Please design the pressure tube round the battery rack of an underwater vehicle. It works at 600 m in sea water, 6.0 MPa outside and air inside.

From the forward joint face, x = 0, the aft face is at x = 911. Outside diameter is 324 mm. At both ends a neighbour's spigot enters, 296.9 mm across and 30 mm long, with two 3.5 mm O-rings. A split clamp holds each joint: it needs a 317 mm flange, 10 mm wide with a 15° flank, then a 307 mm groove up to 25.5 mm from the face. A 4 mm pin stands 4 mm out of each neighbour at the bottom, radius 153.8.

The rack, 294 mm across, slides through from one end. A lifting band, 64 mm wide at x = 158, pulls with up to 2 kN. We need 12 a year.

A plain tube does this job, and the rack sets its bore. I buy 6061-T6 tube ready bored to 296 mm, so that only the skin and the two ends are turned. The wall is then 14 mm.

At 6.0 MPa the hoop stress is 73 MPa. As a long tube it would collapse at 70,000 / 3.64 x (14/155)³ = 14 MPa, over twice the working pressure.

Each end is opened to 297 mm for 32 mm, with a tapered mouth that leads the O-rings in. Behind the flange, the clamp groove leaves a neck of 5 mm. End pressure puts 446 kN on its 4,744 mm², or 94 MPa, and the spigot inside supports it.

A blind 4.3 mm socket at each end takes the pin. The skin has no holes. The band's 2 kN is small beside the sea's load, so the wall isn't thickened under it.

The part in build123d (millimetres):

```python
"""Battery hull."""

import math
from build123d import *

HULL_R = 162
BANDS = (312, 838, 1027, 2163, 2461, 3372)  # the six joints
NOSE_X, BAY_END_X, PAYLOAD_X, NAV_X, BATTERY_X, AFT_CAP_X = BANDS
BORE_R = 148  # tube that is bought bored to H11; a wall of 14: 73 MPa at 600 m, collapse at 14 MPa
GROOVE_R, GROOVE_END = 153.5, 25.5
FLANGE_R, FLANGE_W, FLANK = 158.5, 10, math.tan(math.radians(15))
SEAT_R = 148.5
SPIGOT_L = 30
PIN_D, PIN_L, PIN_R, PIN_IN, PIN_ANGLE = 4, 10, 153.8, 6, 180
DOWN = (Align.CENTER, Align.CENTER, Align.MAX)


def axial(x, r, angles, way):
    """Places on a bolt circle at x; their Z points aft (way 1) or forward (way -1)."""
    return [Rot(a, 0, 0) * Pos(x, 0, r) * Rot(0, 90 * way, 0) for a in angles]


def holes(places, d, depth, above=0):
    with Locations(*[p * Pos(0, 0, above) for p in places]):
        Cylinder(d / 2, depth + above, align=DOWN, mode=Mode.SUBTRACT)


def section(outside, inside=(), plane=Plane.XY):
    """The half section of a turned piece."""
    with BuildSketch(plane) as half:
        with BuildLine():
            Polyline(*outside, *(inside or [(outside[0][0], 0), (outside[-1][0], 0)])[::-1], close=True)
        make_face()
    return half.sketch


def shifted(outline, x, way=1):
    return [(x + way * d, r) for d, r in outline][::way]


FLANGE = [(0, FLANGE_R - 0.5), (0.5, FLANGE_R), (FLANGE_W, FLANGE_R), (FLANGE_W + (FLANGE_R - GROOVE_R) * FLANK, GROOVE_R), (GROOVE_END, GROOVE_R)]
HULL_END = [*FLANGE, (GROOVE_END, HULL_R - 0.5), (GROOVE_END + 0.5, HULL_R)]
MOUTH = [(0, SEAT_R + 1.2), (3.3, SEAT_R)]
SEAL_BORE = [*MOUTH, (SPIGOT_L + 2, SEAT_R), (SPIGOT_L + 3, BORE_R)]
PIN_SOCKET = (PIN_D + 0.3, PIN_L - PIN_IN + 2)


def pin_at(x, way):
    return axial(x, PIN_R, [PIN_ANGLE], way)


BATTERY_L = AFT_CAP_X - BATTERY_X
BATTERY_HULL = HULL_END + shifted(HULL_END, BATTERY_L, -1), SEAL_BORE + shifted(SEAL_BORE, BATTERY_L, -1)
BATTERY_PINS = pin_at(0, -1) + pin_at(BATTERY_L, 1)
outline = BATTERY_HULL
pins = BATTERY_PINS
lap_holes = ()
size = None

with BuildPart() as hull:
    revolve(section(*outline), Axis.X)
    holes(pins, *PIN_SOCKET)
    if lap_holes:
        holes(lap_holes, *size)

result = hull.part
```
